The evaporator's steel bell jar is cooled by one meander of water channels on its outside, which has to step round the window. We need the upright run used there.

Heights are from the jar's foot plane, angles from the window's middle. The wall is 304, 254 in outside radius. Two runs stand at ±11.25°, between turns centred on heights 315 and 507. Two stand at ±21°, between 123 and 315. At both ends of each run the next channel leaves at a right angle, toward the same side. Those channels are 30 wide and 7 high outside, 27 by 5.5 inside, with ends cut at 45°. The window's flange, 150 across, is centred at height 219. A number plate lies on the outer faces of the upper two.

Water: 2 l/min at 3 bar, 20 °C at the inlet. Room air outside. One design should serve all four places; that makes 100 a year.

The run follows the jar's axis, so it can stay straight: a length of 304 channel, sawn at both ends and TIG welded to the 304 wall, which forms the fourth side of the duct.

Turn to turn it measures 192 on its centreline. Both neighbours leave on the same side, so the two 45° mitres slope opposite ways, and the edges are 222 and 162 long. Turned end for end, the same piece fits on either side of the window and in both rows.

The section matches its neighbours, 30 by 7 with a 1.5 wall, so the water meets no step over 0.4. The duct's area is about 142 mm², and 2 l/min runs at 33,300 / 142 = 235 mm/s. At 3 bar the flat roof, 27 wide between its legs, sees 0.3 × 27² / (2 × 1.5²) = 49 MPa, which is low for 304.

The legs' inner edges touch the round wall and their outer edges stand under 0.1 off, a gap that the weld closes. The flat back also gives the number plate its seat.

The part in OpenSCAD (millimetres):

```openscad
// Window channel. The origin is at the middle of the run, on the jar's outside surface, not at the jar's foot:
// y runs along the jar's axis, z points outward, and the next channels leave toward +x.

$fn = 96;

JAR_R = 254;
CHANNEL_W = 30;
CHANNEL_H = 7;
CHANNEL_T = 1.5;
JOG_HALF = 96;

CHANNEL_SINK = JAR_R - sqrt(pow(JAR_R, 2) - pow(CHANNEL_W / 2 - CHANNEL_T, 2));

length = 2 * JOG_HALF;
lower = 1;
upper = 1;

w = CHANNEL_W;

module channel_section(base, top) {
    half = CHANNEL_W / 2;
    inner = CHANNEL_W / 2 - CHANNEL_T;
    polygon([
        [-half, base], [-inner, base],
        [-inner, top - CHANNEL_T], [inner, top - CHANNEL_T],
        [inner, base], [half, base],
        [half, top], [-half, top]
    ]);
}

intersection() {
    rotate([90, 0, 0])
        linear_extrude(height = length + 2 * w, center = true)
            channel_section(-CHANNEL_SINK, CHANNEL_H - CHANNEL_SINK);

    linear_extrude(height = 2 * w, center = true)
        polygon([
            [-w, -length / 2 - lower * w],
            [w, -length / 2 + lower * w],
            [w, length / 2 - upper * w],
            [-w, length / 2 + upper * w]
        ]);
}
```
